Cooling water has to cross a 25 mm gap between a live copper block and the earthed housing of a welding transformer, without giving the current a metal path. Both faces have a 12 mm bore, 6.5 mm deep, on one axis. The block's bore has a 0.5 mm chamfer at its mouth; the housing's mouth is square. The flow is 8 L/min at 4 bar. The block is bolted hard against an electrical contact beside the ferrule, and nothing may hold it off that seat. Each bore is to be sealed by an O-ring of 8 x 2 mm. It must be possible to pull the block off and refit it. 200 a year are needed.

A plug-in tube with a seal at each end lets the block be pulled straight off. It is turned from phenolic laminate, which insulates and doesn't soften in warm water.

Each end has a spigot 11.9 mm in diameter and 6 mm long. Its groove is 8.7 mm in diameter and 2.6 mm wide, which squeezes the 2 mm ring to 1.65 mm, by 17%. The 6 mm bore leaves 1.35 mm of wall under the groove and carries 8 L/min at 4.7 m/s.

Between the spigots the body swells to 20 mm, so the ferrule can't slide into either bore. This body is 24.6 mm long in a 25 mm gap. The 0.4 mm of play means that the block always seats on its contact and never on the ferrule. Pressure pushes the ends with only about 45 N. Small chamfers on the spigots guide them into the bores. They don't help the rings, which stand about 0.3 mm a side proud of the bores. The housing's square mouth can cut its ring and cause a leak, so the transformer's maker is asked to give it a 0.5 mm chamfer like the block's, with smooth edges, before the ferrule is fitted. This opens the mouth to 13 mm, and the ring on its groove is about 12.6 mm across. The groove lies at least 1.3 mm inside the bore, even with all the play at that end, so the ring seals behind the chamfer.

The model, in build123d:

```python
"""Water ferrule."""

import math
from build123d import *

THREADS = {  # major diameter, pitch, tap drill
    "M3": (3, 0.5, 2.5), "M4": (4, 0.7, 3.3), "M5": (5, 0.8, 4.2), "M6": (6, 1, 5), "M8": (8, 1.25, 6.8), "M10": (10, 1.5, 8.5), "M12": (12, 1.75, 10.2),
    "M8x1": (8, 1, 7), "M12x1": (12, 1, 11), "M12x1.5": (12, 1.5, 10.5), "M16x1.5": (16, 1.5, 14.5), "M20x1.5": (20, 1.5, 18.5), "M22x1.5": (22, 1.5, 20.5),
    "G1/8": (9.728, 0.907, 8.8), "G1/4": (13.157, 1.337, 11.8)}  # ISO 228 pipe threads


def outline(corners):
    """A face from corners (u, v), (u, v, radius) or (u, v, -chamfer)."""
    spots, runs = [Vector(c[0], c[1]) for c in corners], []
    for k, (corner, spot) in enumerate(zip(corners, spots)):
        size = corner[2] if len(corner) > 2 else 0
        back, on = (spots[k - 1] - spot).normalized(), (spots[(k + 1) % len(spots)] - spot).normalized()
        half = math.radians(back.get_angle(on)) / 2
        leg = size / math.tan(half) if size > 0 else -size
        crown = spot + (back + on).normalized() * (size / math.sin(half) - size) if size > 0 else None
        runs.append((spot + back * leg, crown, spot + on * leg))
    edges = []
    for (start, crown, end), (following, _, _) in zip(runs, runs[1:] + runs[:1]):
        if crown is not None:
            edges.append(Edge.make_three_point_arc(start, crown, end))
        elif (end - start).length > 1e-6:
            edges.append(Edge.make_line(start, end))
        if (following - end).length > 1e-6:
            edges.append(Edge.make_line(end, following))
    face = Face(Wire(edges))
    return face if face.normal_at().Z > 0 else -face


def half_section(outside, inside=()):
    """The face that a turned piece is revolved from. Both lists are (diameter, z) or (diameter, z, -chamfer), front to rear."""
    inside = list(inside) or [(0, outside[0][1]), (0, outside[-1][1])]
    return outline([(p[0] / 2, *p[1:]) for p in [*outside, *inside[::-1]]])


def plain(d, length, chamfer=0):
    return [(d, 0, -chamfer), (d, length, -chamfer)]


def bore_holes(*sets):
    """Cuts holes into the piece that is being built."""
    for holes in sets:
        mouth = THREADS[holes.thread][0] if holes.thread else holes.d
        if holes.counterbore:
            wall = [(holes.counterbore[0], 0), holes.counterbore, (mouth, holes.counterbore[1])]
        elif holes.countersink:
            wall = [(holes.countersink, 0), (mouth, (holes.countersink - mouth) / 2)]
        else:
            wall = [(mouth, 0)]
        if holes.thread and holes.tapped < holes.depth:
            wall += [(mouth, holes.tapped), (holes.d, holes.tapped)]
        wall.append((wall[-1][0], holes.depth))
        point = 0 if holes.through or holes.flat else holes.d / 2 / math.tan(math.radians(holes.point / 2))
        tool = Solid.revolve(Plane.XZ * half_section(wall, [(0, 0), (0, holes.depth + point)]), 360, Axis.Z)
        add([Plane(at, z_dir=holes.way).location * tool for at in holes.at], mode=Mode.SUBTRACT)


def turned(outside, inside=(), *holes):
    with BuildPart() as piece:
        with BuildSketch(Plane.XZ):
            add(half_section(outside, inside))
        revolve(axis=Axis.Z)
        bore_holes(*holes)
    return piece.part


def grooves(rows):
    """Cuts grooves (diameter, from, to) into the turned piece that is being built."""
    for d, z0, z1 in rows:
        add(turned([(2 * d, z0), (2 * d, z1)], [(d, z0), (d, z1)]), mode=Mode.SUBTRACT)


KEEL_X0 = 465
BLOCK_STEP_X = 440
FERRULE_D = 20
FERRULE_SPIGOT = (12, 6)
FERRULE_L = KEEL_X0 - BLOCK_STEP_X + 2 * FERRULE_SPIGOT[1] - 0.4  # its end play lets the block seat on the terminal
FERRULE_OUTSIDE = [(FERRULE_SPIGOT[0] - 0.1, 0, -0.4), (FERRULE_SPIGOT[0] - 0.1, FERRULE_SPIGOT[1]), (FERRULE_D, FERRULE_SPIGOT[1], -1), (FERRULE_D, FERRULE_L - FERRULE_SPIGOT[1], -1),
                   (FERRULE_SPIGOT[0] - 0.1, FERRULE_L - FERRULE_SPIGOT[1]), (FERRULE_SPIGOT[0] - 0.1, FERRULE_L, -0.4)]
FERRULE_INSIDE = plain(6, FERRULE_L)
FERRULE_GROOVES = [(8.7, z - 1.3, z + 1.3) for z in (FERRULE_SPIGOT[1] / 2, FERRULE_L - FERRULE_SPIGOT[1] / 2)]  # diameter, from, to

with BuildPart() as ferrule:
    add(turned(FERRULE_OUTSIDE, FERRULE_INSIDE))
    grooves(FERRULE_GROOVES)

result = ferrule.part
```
